This is the lower half of the case of a thin 25 W plug-in drive, 200,000 a year. Datum: middle of the lower front edge; x right, y rear, z up; mm.

- Room: 76 wide, 105 long, below the lid at z 6.2.
- Board: 1.57 thick, underside at z 2, with 3.75 holes or notches at x -23.6 and 30, y 9.3 and 100.7. M2 x 5 lid screws pass there, heads seated at z 5.5.
- At (0, 63.6) a countersunk M2 from below pulls on the lid. The board is earthed at its supports.
- Thermal pads under the board need a 0.8 gap.
- Carrier screws at z 3.75: M3 in both sides at y 97.6, 4.1 deep; M2 in the front at x -4.8 and 19.2, 4.2 deep.
- Lamps shine out at x 3.2 and 11.2, z 3.75.
- A card edge 19 wide leaves at the rear, centred on x -10.6.
- 1.4 l/s of air passes front to rear.
- Light, and a good heat conductor.

The part must conduct heat, hold threads and stay light, so I die-cast it in aluminium A380 and then drill and tap it. The parting is on the rim at z 6.05, which leaves the lid 0.15 mm clear, so that it bears on the board.

The floor is 1.2 mm thick, which gives the pads their 0.8 mm. Walls are 1.3 mm at the rim, 1 mm at the rear, with 2 degrees of draft outside and 5 inside. Five seats rise to z 2. Four of them carry 3.6 mm posts that locate the board and take the lid screws; the fifth is countersunk from below.

Solid blocks in the rear corners take the M3 threads, and two 4 mm wide blocks in the front take the M2. Between these and the two lamp posts, the front wall is open in five notches, 49.6 mm wide together at the rim. The rear has one slot, 64 mm wide, shared by air and card edge. These openings all run out to the rim, so the die needs no slides for them; the lamp windows are drilled. Paint is masked from seats and threads, to keep the earth path.

The model, in FreeCAD:

```python
"""Base."""

import math

import FreeCAD as App
import Part
from FreeCAD import Vector

DRIVE_W = 76
DRIVE_T = 7.5
CASE_L, CASE_R = 105, 2
COVER_T, FLOOR_T, WALL_T, REAR_T = 1.3, 1.2, 1.3, 1
COVER_Z = DRIVE_T - COVER_T
BASE_H = COVER_Z - 0.15  # the cover bears on the board, of whatever thickness, and not on the rim
DRAFT_OUT, DRAFT_IN = 2, 5
CASE_SCREW_X, CASE_SCREW_Y = (-23.6, 30), (9.3, 100.7)
CASE_SCREWS = [(x, y) for y in CASE_SCREW_Y for x in CASE_SCREW_X]
CASE_SCREW_D = 2
TIE_AT, TIE_HOLE_D, TIE_HEAD_D, TIE_SUNK = (0, 63.6), 2.5, 4.5, 0.1  # a fifth screw, from below, keeps the pads from bowing the case
FRONT_SCREW_X, FRONT_BLOCK = (-4.8, 19.2), (4, 4.6)  # M2 mounting holes in the front face, at guessed places
SEAT_D = 6
POST_D = 3.6
POST_H = 1.4
SIDE_SCREW_Y = 97.6
RAIL_SCREW_D = 3
BLOCK_X, BLOCK_L = 33.8, 6  # tapped blocks in the rear corners
BOARD_Z = 2
TONGUE_PLAY = 0.3
LAMP_X, LAMP_WINDOW_D = (3.2, 11.2), 2
LAMP_POST_W = 3.2
OPENING_W = 64  # of the case, front and rear


def outline(corners, z, inset=0):
    """A wire of square (x, y, radius) corners, counterclockwise, moved inwards by the inset."""
    points = [Vector(x, y, z) for x, y, _ in corners]
    bends = []
    for i, (_, _, r) in enumerate(corners):
        u = (points[i] - points[i - 1]).normalize()
        v = (points[(i + 1) % len(points)] - points[i]).normalize()
        turn = u.cross(v).z  # 1 to the left, -1 to the right
        r -= turn * inset
        p = points[i] + (v - u) * (turn * inset)
        bends.append((p - u * r, p + (v - u) * (r * (1 - math.sqrt(0.5))), p + v * r))
    edges = []
    for i, (start, middle, end) in enumerate(bends):
        edges.append(Part.makeLine(bends[i - 1][2], start))
        edges.append(Part.Arc(start, middle, end).toShape())
    return Part.Wire(edges)


def drafted(corners, top, bottom, draft):
    """A solid that narrows from its outline at the top down to the bottom."""
    inset = (top - bottom) * math.tan(math.radians(draft))
    return Part.makeLoft([outline(corners, top), outline(corners, bottom, inset)], True, True)


def gaps(limits, *bars):
    """The openings between two limits in x, beside bars of (places, width)."""
    sides = [x + side * w / 2 for x, w in sorted((x, w) for xs, w in bars for x in xs) for side in (-1, 1)]
    ends = [limits[0], *sides, limits[1]]
    return [(left, right) for left, right in zip(ends[::2], ends[1::2]) if right - left > 1]


def inlet_corners():
    """The inside of the base's front wall, which is open to the air between the tapped blocks and the lamps' posts."""
    def inside(x):
        return x, FRONT_BLOCK[1] if any(abs(x - screw) < FRONT_BLOCK[0] for screw in FRONT_SCREW_X) else WALL_T, 0.5
    inlets = gaps((-OPENING_W / 2, OPENING_W / 2), (FRONT_SCREW_X, FRONT_BLOCK[0]), (LAMP_X, LAMP_POST_W))
    return [c for left, right in inlets for c in (inside(left), (left, -3, 1.5), (right, -3, 1.5), inside(right))]


def make_base():
    half, gap = DRIVE_W / 2, BASE_H - BOARD_Z + TONGUE_PLAY
    corners = [(-half, 0, CASE_R), (half, 0, CASE_R), (half, CASE_L, CASE_R), (-half, CASE_L, CASE_R)]
    base = drafted(corners, BASE_H, 0, DRAFT_OUT)
    x, y, rear = half - WALL_T, SIDE_SCREW_Y - BLOCK_L / 2, CASE_L - REAR_T
    side = [(x, WALL_T, 1.5), (x, y, 1.5), (BLOCK_X, y, 1), (BLOCK_X, rear, 1.5)]
    corners = [*inlet_corners(), *side, *[(-x, y, r) for x, y, r in side[::-1]]]
    room = drafted(corners, BASE_H, FLOOR_T, DRAFT_IN)
    room = room.makeFillet(0.8, [e for e in room.Edges if e.BoundBox.ZMax < FLOOR_T + 0.01])
    base = base.cut(room)
    # the air's and the card edge's way through the rear wall
    top = OPENING_W / 2
    bottom = top - gap * math.tan(math.radians(DRAFT_IN))
    slot_z = BASE_H - gap
    slot = Part.Face(Part.makePolygon([
        Vector(-top, CASE_L, BASE_H),
        Vector(-bottom, CASE_L, slot_z),
        Vector(bottom, CASE_L, slot_z),
        Vector(top, CASE_L, BASE_H),
        Vector(-top, CASE_L, BASE_H),
    ])).extrude(Vector(0, -3, 0))
    slot = slot.makeFillet(
        0.8, [e for e in slot.Edges if e.BoundBox.ZMax < slot_z + 0.01 and e.BoundBox.XLength < 0.01]
    )
    base = base.cut(slot)
    # seats under the board, and posts that locate it
    for z, d, h, places in (FLOOR_T, SEAT_D, BOARD_Z - FLOOR_T, [*CASE_SCREWS, TIE_AT]), (BOARD_Z, POST_D, POST_H, CASE_SCREWS):
        tip = d / 2 - h * math.tan(math.radians(DRAFT_IN))
        base = base.multiFuse([Part.makeCone(d / 2, tip, h, Vector(x, y, z)) for x, y in places])
    head_r = TIE_HEAD_D / 2 + TIE_SUNK
    base = base.cut(Part.makeCylinder(TIE_HOLE_D / 2, BOARD_Z, Vector(*TIE_AT, 0)))
    base = base.cut(Part.makeCone(head_r, 0, head_r, Vector(*TIE_AT, 0)))
    for x, y in CASE_SCREWS:
        base = base.cut(Part.makeCylinder(CASE_SCREW_D / 2, BASE_H, Vector(x, y, 0)))
    base = base.cut(
        Part.makeCylinder(RAIL_SCREW_D / 2, DRIVE_W, Vector(-half, SIDE_SCREW_Y, DRIVE_T / 2), Vector(1, 0, 0))
    )
    # mounting holes and lamp windows in the front wall
    for xs, d in (FRONT_SCREW_X, CASE_SCREW_D), (LAMP_X, LAMP_WINDOW_D):
        for x in xs:
            base = base.cut(
                Part.makeCylinder(d / 2, FRONT_BLOCK[1] + 1, Vector(x, 0, DRIVE_T / 2), Vector(0, 1, 0))
            )
    return base.removeSplitter()


result = make_base()
Part.show(result)
```
